We need the wall between a servo motor's wound frame and its brake. Datum: the frame's rear face and the shaft axis; "up" is the lead side, and angles run anticlockwise from the right-hand horizontal, seen from the front.

- Frame ahead: bore 36 mm, O-ring 34 × 1. Brake housing: starts 4.5 mm behind the datum, bore 37 mm, O-ring 35 × 1. Both are 40 mm circles outside, squared at 45° and 225°, where M3 tie screws pass on a 45 mm circle.
- Brake magnet: nose 31.9 mm across, its face 4.5 mm behind the datum, three M2.5 screws from the front at 11 mm radius (30°, 150°, 270°). Reaction 0.55 N m.
- An 11 mm shaft turns through it. A 3.1 mm wire sleeve passes 11 mm above the axis.
- On top, 2.25 mm behind the datum: two M2 screws 6.3 mm either side of the middle, tips 14.5 mm above the axis, and an M2.5 earth screw, whose seat must leave room for sealant all along both seams.

Yearly need: 20,000.

A380 is die-cast and then turned from both sides, because the two spigots must keep frame and brake housing in line. They measure 35.97 and 36.97 mm, each 3 mm long, with a groove 0.8 mm deep that squeezes the O-ring by 20%.

Between them stands a 4.5 mm web. The rear spigot's inside is turned to 32 mm and centres the magnet's nose. The front one is hollow too, so the 2.5 mm screw heads lie within its 3 mm depth. At 11 mm radius the brake's torque puts only 0.55 / 0.011 / 3 = 17 N across each screw.

The shaft's hole is 13 mm. The wire hole is cored with draft, 3.2 mm at its narrow end. The top is flat on one side and round on the other, so both M2 holes are spot-faced to the same height, 18.3 mm.

The earth thread stands on a cast pad that rises to 21.2 mm, 1.2 mm above the seams. Sealant can then run unbroken beneath the joint.

The model, in CadQuery:

```python
"""Centre bracket.

The shaft's axis is z, with z = 0 on the frame's rear face, the front toward +z and the lead side toward +y.
Sizes named ..._AT are depths behind the motor's mounting face. Half sections are (radius, depth toward -z).
"""

import math
import cadquery as cq

SIDE = 40  # the section is a circle with two opposite square corners, which carry the tie screws
CORNER = 3
PLATE = 5
BRACKET_AT = 61.5
HOUSING_AT = 66
TIE_ANGLES = (45, 225)
TIE_PCD = 45
WIDE_BORE, NARROW_BORE = 37, 36  # spigot seats
SPIGOT = 3
SPIGOT_PLAY = 0.03
GROOVE_FROM = 0.7
GROOVE_WIDE = 1.4
GROOVE_DEEP = 0.8
LEAD_IN = 0.3
STOCK = 0.4  # on the castings' machined faces
DRAFT = 1
CORE_DRAFT = 2
BRACKET_RIM_D, BRACKET_HOLE = 32, 13
EARTH_PAD, EARTH_PAD_Y = 6, SIDE / 2 + 1.2  # bare; it lifts the earth joint off the bracket's two seams, so that sealant closes them all along
PITCH = {2: 0.4, 2.5: 0.45, 3: 0.5}
CLEARANCE = {2: 2.2, 2.5: 2.9, 3: 3.4}
POCKET_IN = 18.4
POCKET_OUT = 25.6
BRAKE_ANGLES = (30, 150, 270)
FIXING_R = (POCKET_IN + POCKET_OUT) / 4
BRAKE_WIRE_HOLE = 3.4
HOLDER_SCREW_AT = (BRACKET_AT + HOUSING_AT) / 2
HOLDER_SCREW_X = 6.3
SPOT_D = 3
SPOT_Y = 18.3


def tan(degrees):
    return math.tan(math.radians(degrees))


def polar(radius, angle):
    return radius * math.cos(math.radians(angle)), radius * math.sin(math.radians(angle))


def around(radius, angles):
    return [polar(radius, a) for a in angles]


def spun(points):
    return cq.Workplane("XZ").polyline([(r, -depth) for r, depth in points]).close().revolve(360, (0, 0), (0, 1))


def housing_section(plane, inset):
    r, c = SIDE / 2 - inset, SIDE / 2 - CORNER
    m = c + (CORNER - inset) * math.sqrt(0.5)
    return (
        plane.moveTo(r, 0)
        .lineTo(r, c)
        .threePointArc((m, m), (c, r))
        .lineTo(0, r)
        .threePointArc(polar(r, 135), (-r, 0))
        .lineTo(-r, -c)
        .threePointArc((-m, -m), (-c, -r))
        .lineTo(0, -r)
        .threePointArc(polar(r, 315), (r, 0))
        .close()
    )


def spigot(bore, root, way, long=SPIGOT, play=SPIGOT_PLAY, deep=GROOVE_DEEP):
    """From its root to its tip, with the O-ring's groove."""
    r, floor = (bore - play) / 2, bore / 2 - deep
    steps = [(r, 0), (r, GROOVE_FROM), (floor, GROOVE_FROM), (floor, GROOVE_FROM + GROOVE_WIDE), (r, GROOVE_FROM + GROOVE_WIDE), (r, long - LEAD_IN), (r - LEAD_IN, long)]
    return [(radius, root + way * d) for radius, d in steps]


def tap_drill(d):
    return d - PITCH[d]


def drilled_depth(d, deep):
    return deep + 2.5 * PITCH[d]


def tapped_hole(d, deep):
    """Drilled toward -y."""
    r, drilled = tap_drill(d) / 2, drilled_depth(d, deep)
    hole = spun([(0, 0), (d / 2, 0), (d / 2, deep), (r, deep), (r, drilled), (0, drilled + r / tan(70))])
    return hole.rotate((0, 0, 0), (1, 0, 0), -90)


BRACKET = HOUSING_AT - BRACKET_AT
BRACKET_FRONT, BRACKET_REAR = spigot(NARROW_BORE, 0, -1), spigot(WIDE_BORE, BRACKET, 1)
BRACKET_SEAT = [(BRACKET_RIM_D / 2 + LEAD_IN, BRACKET + SPIGOT), (BRACKET_RIM_D / 2, BRACKET + SPIGOT - LEAD_IN), (BRACKET_RIM_D / 2, BRACKET)]
HOLDER_THREAD, EARTH_THREAD = 4.8, 5.5

# the drafted plate, between its machined faces
front_inset, rear_inset = STOCK * tan(DRAFT), (BRACKET + STOCK) * tan(DRAFT)
plate = housing_section(cq.Workplane("XY"), front_inset)
plate = housing_section(plate.workplane(offset=-BRACKET), rear_inset).loft(ruled=True)

front_half, rear_half = EARTH_PAD / 2 - front_inset, EARTH_PAD / 2 - rear_inset
earth_pad = (
    cq.Workplane("XZ", origin=(0, EARTH_PAD_Y, 0))
    .polyline([(-front_half, 0), (front_half, 0), (rear_half, -BRACKET), (-rear_half, -BRACKET)])
    .close()
    .extrude(PLATE)
)

# the spigots, with the front pocket as cast and the rear seat machined
lean = SPIGOT * tan(CORE_DRAFT + 1)
pocket_foot = BRACKET_RIM_D / 2 - lean
pocket_mouth = pocket_foot + lean * SPIGOT / (SPIGOT + STOCK)
spigots = (
    spun([(0, 0), (pocket_foot, 0), (pocket_mouth, -SPIGOT), *BRACKET_FRONT[::-1], *BRACKET_REAR, *BRACKET_SEAT, (0, BRACKET)])
    .edges("%CIRCLE")
    .filter(lambda e: abs(e.radius() - pocket_foot) < 0.01)
    .fillet(0.8)
)

bracket = (
    plate.union(earth_pad)
    .union(spigots)
    .copyWorkplane(cq.Workplane("XY"))
    .pushPoints([(0, 0)])
    .hole(BRACKET_HOLE)
    .pushPoints(around(TIE_PCD / 2, TIE_ANGLES))
    .hole(CLEARANCE[3])
    .pushPoints(around(FIXING_R, BRAKE_ANGLES))
    .hole(CLEARANCE[2.5])
)

# the brake wires' way
wire_hole = cq.Solid.makeCone(
    BRAKE_WIRE_HOLE / 2 + 0.1,
    BRAKE_WIRE_HOLE / 2 - 0.1,
    BRACKET + 2 * STOCK,
    pnt=cq.Vector(0, FIXING_R, -BRACKET - STOCK),
    dir=cq.Vector(0, 0, 1),
)
bracket = bracket.cut(cq.Workplane(obj=wire_hole))

screw_z = BRACKET_AT - HOLDER_SCREW_AT
spots = (
    cq.Workplane("XZ", origin=(0, SPOT_Y, screw_z))
    .pushPoints([(-HOLDER_SCREW_X, 0), (HOLDER_SCREW_X, 0)])
    .circle(SPOT_D / 2)
    .extrude(-PLATE)
)
bracket = bracket.cut(spots)
for side in (-1, 1):
    bracket = bracket.cut(tapped_hole(2, HOLDER_THREAD).translate((side * HOLDER_SCREW_X, SPOT_Y, screw_z)))
bracket = bracket.cut(tapped_hole(2.5, EARTH_THREAD).translate((0, EARTH_PAD_Y, screw_z)))

result = bracket
```
